A desktop robot arm of about 9 kg must stand on plain school tables. This part joins its foot to the table top.

- The foot is 130 mm square and 5 mm thick, with four clearance holes for M5 on a 114 mm square. M5 × 12 screws come down through it, each with a lock washer 1.2 mm thick.
- Those screws must not touch the table.
- Four M5 screws with 8.5 mm heads hold the part to the table. They must be within reach while the arm is in place.
- The moving arm tilts its foot with up to 45 N m, in any direction.
- Room on the table: 170 mm front to back, 210 mm across.
- A teacher carries it together with the arm, so it may weigh 0.4 kg at most.
- 1,500 a year.

The foot screws settle the thickness. Of their 12 mm, 5 go through the foot and 1.2 through the washer, which leaves 5.8 mm. A 6 mm plate would keep the tips 0.2 mm off the table, if the screws were exactly 12 mm long. But an M5 × 12 may be 0.35 mm longer, and its tip would then stand out by 0.15 mm and touch the table. So the plate is 8 mm thick, tapped right through, which leaves 1.85 mm under the longest screw.

The plate is 6061-T6, laser cut to 135 × 185 mm with 10 mm corners, then drilled and tapped. Its long side runs across. The table holes lie on 110 × 160 mm, so the heads sit almost 11 mm outside the foot's edge, and a key reaches them with the arm in place. Every table hole is 12.5 mm from both edges.

When 45 N m tips the plate over its long edge, the two far screws act at 122.5 mm: 45 / 0.1225 / 2 = 184 N each, which is little for M5.

A 100 mm hole in the middle, under the foot, removes 0.17 kg and leaves 0.36 kg. A 90 mm hole would leave 0.396 kg, and a sheet only 0.1 mm too thick would then pass the 0.4 kg.

The model, in CadQuery:

```python
"""Mounting plate. z = 0 is the table; x runs forward from the arm's upright axis, which stands 3 mm in front of the plate's centre."""

import cadquery as cq

BASE_R = 62
FOOT_SIDE = 130
FOOT_PITCH = 114
FOOT_X = BASE_R - FOOT_SIDE / 2
PLATE_L, PLATE_W, PLATE_T, PLATE_R, PLATE_HOLE_D, TABLE_PITCH = 135, 185, 8, 10, 100, (110, 160)  # PLATE_T keeps the longest foot screw 1.85 off the table
CLEAR = {2: 2.4, 2.5: 2.9, 3: 3.4, 4: 4.5, 5: 5.5, 6: 6.6}

FOOT_SPOTS = [(FOOT_X + x * FOOT_PITCH / 2, y * FOOT_PITCH / 2) for x in (-1, 1) for y in (-1, 1)]
TABLE_SPOTS = [(FOOT_X + x * TABLE_PITCH[0] / 2, y * TABLE_PITCH[1] / 2) for x in (-1, 1) for y in (-1, 1)]

plate = (
    cq.Workplane("XY", origin=(FOOT_X, 0, 0))
    .box(PLATE_L, PLATE_W, PLATE_T, centered=(True, True, False))
    .edges("|Z")
    .fillet(PLATE_R)
    .faces(">Z")
    .workplane(origin=(FOOT_X, 0, PLATE_T))
    .hole(PLATE_HOLE_D)
    .faces(">Z")
    .workplane(origin=(0, 0, PLATE_T))
    .pushPoints(FOOT_SPOTS)
    .hole(5)
    .faces(">Z")
    .workplane(origin=(0, 0, PLATE_T))
    .pushPoints(TABLE_SPOTS)
    .hole(CLEAR[5])
)

result = plate
```
